Three ribs carry the removable upper shell of a tracked vehicle on rubber mounts. You design the rib; all three are the same.

Zero is the vehicle's centreline at the top of the mounts. A mount is 50 mm across, has an M10 thread in its top and stands at ±420 mm. The 2 mm steel deck lies with its underside 108 mm up, and the side walls' inner faces are at ±468 mm. The shell is fastened by dropping M10 screws through 25 mm holes in the deck, straight above the mounts, so that path must stay open.

Shell, equipment and payload weigh about 360 kg together. Doubled for bumps and shared out, that's 2.4 kN spread along each rib. Two leads cross at a height of 54 mm, at 0 and 100 mm to one side, in grommets for 20 mm holes in 2 mm sheet. Cooling air has to pass too. Yearly need: 150.

An angle folded from 2 mm S235 fits this better than a closed section, because the screws come from above and need an open foot. It is laser cut, folded once and welded to deck and side walls, 936 mm long.

The foot is 70 mm wide, with the 11 mm mount holes on its centreline, so it covers the whole 50 mm mount. The web stands along one edge and reaches up to the deck, which acts as the upper flange.

Between the mounts the load gives 2.4 kN x 840 mm / 8 = 252 N m. Over 106 mm of height that is 2.4 kN in the foot, or 17 MPa on 140 mm².

So the web can be opened up: eight 54 mm holes at 100 mm pitch let air through and save weight. Between them, at 0 and 100 mm, are the two 20 mm holes for grommets, with 13 mm of steel on each side.

The mount pushes 34 mm away from the web, so a bare foot would bend locally there. Each mount carries 1.2 kN, which at that lever is 41 N m. If 100 mm of the 2 mm foot shares it, that is 610 MPa, and S235 yields at 235 MPa. The side wall holds its end, but even if it takes half, 305 MPa is left.

A bare foot is too weak for that, so each mount has two triangular gussets of 2 mm S235, 60 mm along the foot and 100 mm up the web, welded to both, 25 mm to either side of the hole's centre. The foot then spans only 50 mm: 1.2 kN x 50 mm / 8 = 7.5 N m on the 59 mm of sheet beside the hole, or 190 MPa. The screw's path stays open between them, 48 mm wide. Their inner corners are cut off to clear the bend. They go on before the rib is welded into the shell, because the outer ones stand only 22 mm from the side walls. This spot should still be load-tested.

CAD program (CadQuery, mm):

```python
"""Deck rib."""

import cadquery as cq

DECK_Z = 650
SKIN = 2
GAP = 0.1  # left at welded edges
CLEAR = {3: 3.4, 4: 4.5, 5: 5.5, 6: 6.6, 8: 9, 10: 11, 12: 13.5, 20: 20.5}  # clearance holes by thread
HULL_X = 470
TUB_TOP = 490
GROMMET_HOLE = 20
MOUNT_X = 420
MOUNT = (50, 50, 10, 28, 10)
RIB_Z = TUB_TOP + MOUNT[1]
RIB_FOOT = 70
RIB_HOLES = 8
GUSSET = (60, 100, 5)  # along the foot, up the web, cut off the corner to clear the bend
GUSSET_OFF = MOUNT[0] / 2  # to either side of a mount's hole
LEAD_Z = (RIB_Z + DECK_Z - SKIN) / 2  # leads pass the ribs at this height
SOCKET_XS = {"head": -100, "stop": 0, "camera": 50, "deck": 100}

high = DECK_Z - SKIN - RIB_Z
along, up, cut = GUSSET
web = RIB_FOOT / 2 - SKIN  # its inner face

rib = (
    cq.Workplane("YZ")
    .moveTo(-RIB_FOOT / 2, 0)
    .lineTo(web - SKIN, 0)
    .tangentArcPoint((2 * SKIN, 2 * SKIN))
    .lineTo(RIB_FOOT / 2, high)
    .lineTo(web, high)
    .lineTo(web, 2 * SKIN)
    .tangentArcPoint((-SKIN, -SKIN))
    .lineTo(-RIB_FOOT / 2, SKIN)
    .close()
    .extrude(HULL_X - SKIN - GAP, both=True)
)

mount_holes = (
    cq.Workplane("XY")
    .pushPoints([(-MOUNT_X, 0), (MOUNT_X, 0)])
    .circle(CLEAR[10] / 2)
    .extrude(SKIN)
)
web_holes = (
    cq.Workplane("XZ", origin=(0, 0, high / 2))
    .rarray(100, 1, RIB_HOLES, 1)
    .circle(27)
    .extrude(-RIB_FOOT)
)
lead_holes = (
    cq.Workplane("XZ")
    .pushPoints([(SOCKET_XS[name], LEAD_Z - RIB_Z) for name in ("stop", "deck")])
    .circle(GROMMET_HOLE / 2)
    .extrude(-RIB_FOOT)
)
rib = rib.cut(mount_holes).cut(web_holes).cut(lead_holes)

for x in [s * MOUNT_X + e * GUSSET_OFF for s in (1, -1) for e in (1, -1)]:  # welded gussets
    gusset = (
        cq.Workplane("YZ", origin=(x, 0, 0))
        .polyline([(web - along, SKIN), (web - cut, SKIN), (web, SKIN + cut), (web, SKIN + up)])
        .close()
        .extrude(SKIN / 2, both=True)
    )
    rib = rib.union(gusset)

result = rib
```
